On the side away from its servo, a small robot's elbow needs a pivot that turns with the forearm. Depths are from the outer face of the upper arm's cheek, which is 3.8 mm thick with a drilled Ø8 hole: the forearm starts at 4.0 mm and has a ribbed Ø8 socket down to 9.2, and the servo's shaft, in line behind it, ends at 12.5 mm with an M2.5 thread 4 mm deep. An M2.5 × 12 screw with a head Ø5 × 2.1 goes in from outside and must clamp pivot, forearm and servo together. A knock loads the pivot with about 73 N in the cheek; 200 are made a year.

The screw decides the inside. Its head has to sit 3.2 mm deep to reach 2.7 mm into the shaft's thread, so a Ø5.4 counterbore runs in from the head and leaves 6 mm of pin to clamp. The screw then serves as a steel core where the pin enters the forearm.

The shank is Ø7.8 and turns in the cheek's Ø8 hole. At 9.4 mm long it bottoms in the socket while its Ø10.5 head still stands 0.2 mm off the cheek, so tightening the screw can't lock the joint.

Round the counterbore a wall of 1.2 mm remains. The 73 N over that ring's 25 mm² is 3 MPa, little even across printed layers. PLA will do, printed solid and standing on the head. The counterbore's floor then prints over air, so its first two layers bridge the hole as a slot and a square.

CAD program (CadQuery, mm):

```python
"""Elbow pin. Tight in the forearm, with the elbow screw as a steel core; turns in the cheek.

z = 0 is the head's underside, 0.2 outside the cheek's outer face, and +z points into the forearm: z is the brief's depth plus 0.2.
"""

import cadquery as cq

JOURNAL = 0.2  # on the diameter, in a drilled or reamed bore
LEAD_IN = 0.4
LAYER = 0.2
HORN_CLEAR, HORN_SCREW_BORE = 2.9, 5.4
PIN_HOLE, PIN_HEAD_D, PIN_HEAD_T = 8, 10.5, 1
PIN_D = PIN_HOLE - JOURNAL
ELBOW_PIN_L, ELBOW_PIN_FLOOR = 9.4, 6


def counterbore(d, head, depth, floor):
    """A screw's seat down from z = 0 that prints mouth down: its first two layers bridge the hole as a slot and as a square."""
    seat = cq.Workplane("XY", origin=(0, 0, -depth))
    return (
        cq.Workplane("XY")
        .circle(head / 2)
        .extrude(-(depth + LAYER))
        .cut(seat.rarray(1, head + d, 1, 2).rect(head, head).extrude(-LAYER))
        .union(seat.rect(d, d).extrude(-2 * LAYER))
        .union(seat.circle(d / 2).extrude(-floor))
    )


def headed_pin(length):
    return (
        cq.Workplane("XY")
        .circle(PIN_HEAD_D / 2)
        .extrude(-PIN_HEAD_T)
        .union(cq.Workplane("XY").circle(PIN_D / 2).extrude(length))
        .faces("<Z or >Z")
        .edges()
        .chamfer(LEAD_IN)
    )


screw_seat = (
    counterbore(HORN_CLEAR, HORN_SCREW_BORE, PIN_HEAD_T + ELBOW_PIN_L - ELBOW_PIN_FLOOR, ELBOW_PIN_FLOOR)
    .rotate((0, 0, 0), (1, 0, 0), 180)
    .translate((0, 0, -PIN_HEAD_T))
)

result = headed_pin(ELBOW_PIN_L).cut(screw_seat)
```
